This small lever gives a breaker's trip bar its two signals: a magnet pulls one end on a short circuit, and a bimetal pushes the other on an overload.

All heights are from the trip bar's axis. The part lies flat on the bar, on a pad reaching from 4 below to 8 above, and is held by two 3 mm rivets 10 mm apart, 3 mm above the axis. The magnet's yoke is 31 mm wide and 10 high, centred 8.5 mm below; its two pole faces, 5 mm wide, are at its outer edges, 1.7 mm away at rest. The bimetal pushes with about 5 N on an M3 setting screw, 34 mm above, and moves 0.038 mm per kelvin, so any give in the part upsets the setting. The chamber is about 32 mm wide.

There is one per pole, so 120,000 a year.

It must be magnetic below and stiff above, and one flat piece of low-carbon steel does both. It is pierced and blanked from 3 mm DC01, then drilled and tapped for the setting screw and zinc plated.

The foot is 31 mm wide, so it covers both pole faces of the yoke, and reaches 15 mm down, past the yoke's lower edge at 13.5. The middle is 22 mm wide round the rivets.

Above that a neck 10 mm wide runs up to 39 mm, which leaves metal all round the M3 thread at 34. Its stiffness decides the thickness. Over the 25 mm from the wide part to the screw, 5 N bends it by 5 × 25³ / (3 × 205,000 × 22.5) = 0.006 mm. That is less than a fifth of a kelvin of bimetal travel. Corners are rounded 1.5 mm.

CAD program (OpenSCAD, mm):

```openscad
// Armature.

$fn = 96;

TRIP_RIVET = 3;
TRIP_RIVET_PITCH = 10;
PLATE_W = 22;
ARMATURE_T = 3;
SETTING_RISE = 34;
ARMATURE_RIVETS = [for (s = [-1, 1]) [s * TRIP_RIVET_PITCH / 2, TRIP_RIVET]];
YOKE_DROP = 8.5;
YOKE_W = 31;
YOKE_H = 10;
CORNER_R = 1.5;
eps = 0.01;

module armature_outline() {
    translate([0, -YOKE_DROP - 1])
        square([YOKE_W, YOKE_H + 1], center = true);
    square([PLATE_W, 18], center = true);
    translate([-5, 0])
        square([10, SETTING_RISE + 5]);
}

module armature_blank() {
    translate([0, 0, -ARMATURE_T])
        linear_extrude(ARMATURE_T)
            difference() {
                // round the outer and inner corners alike
                offset(r = -CORNER_R)
                    offset(r = 2 * CORNER_R)
                        offset(delta = -CORNER_R)
                            armature_outline();
                for (p = ARMATURE_RIVETS)
                    translate(p)
                        circle(TRIP_RIVET / 2 + 0.05);
            }
}

difference() {
    armature_blank();
    translate([0, SETTING_RISE, -ARMATURE_T - eps])
        cylinder(r = 1.5, h = ARMATURE_T + 2 * eps);
}
```
